A hardened rod of 9.94 mm diameter drives the displacers of a cryopump and is guided by two plain bearings, 91 mm apart between centres, in helium that must stay free of oil and grease. Each bearing sits in a 14 mm bore in aluminium, in a pocket 11 mm long that is open at one end, and the rod enters from that same end. The crank pushes the rod with up to 320 N as far as 10 mm off its axis, which puts 35 N across each bearing; the stroke is 20 mm at 72 a minute, life must be 10,000 hours with a 70 °C bake now and then, and two a pump makes 800 a year.

With no lubricant allowed, the bearing material has to slide dry on steel. A filled bearing grade of PEEK does that, turned and bored from rod in one chucking.

The load is light: 35 N / (10 mm × 11 mm) = 0.3 MPa. The speed peaks at 10 mm × 7.5 rad/s = 75 mm/s. Over 10,000 hours the rod still slides 43 million × 40 mm = 1,700 km, so the bush uses the full 11 mm of the pocket to spread the wear.

The outside is 14.06 mm, a 0.06 mm press in the bore that holds it without glue. Pressing closes the inside by about the same amount, so it is bored to 10.08 mm and ends near 10.02 mm. That leaves the rod 0.08 mm of play.

A 0.5 mm chamfer on the outside leads the bush into its pocket. Another, inside at the opposite end, leads the rod in.

CAD program (FreeCAD, mm):

```python
"""Rod bush."""

import FreeCAD as App
import Part
from FreeCAD import Vector

EDGE = 0.5
PRESS = 0.03
BUSH_D = 14
BUSH_L = 11
BUSH_BORE = 10.08
UP = Vector(0, 0, 1)


def rims(p, *places):
    """The round edges about z at these (diameter, height)."""
    return [e for e in p.Edges if isinstance(e.Curve, Part.Circle) for d, z in places
            if abs(2 * e.Curve.Radius - d) < 0.001 and (e.Curve.Center - UP * z).Length < 0.001]


p = Part.makeCylinder(BUSH_D / 2 + PRESS, BUSH_L)
p = p.cut(Part.makeCylinder(BUSH_BORE / 2, BUSH_L))
p = p.makeChamfer(EDGE, rims(p, (BUSH_D + 2 * PRESS, BUSH_L), (BUSH_BORE, 0)))

result = p
Part.show(result)
```
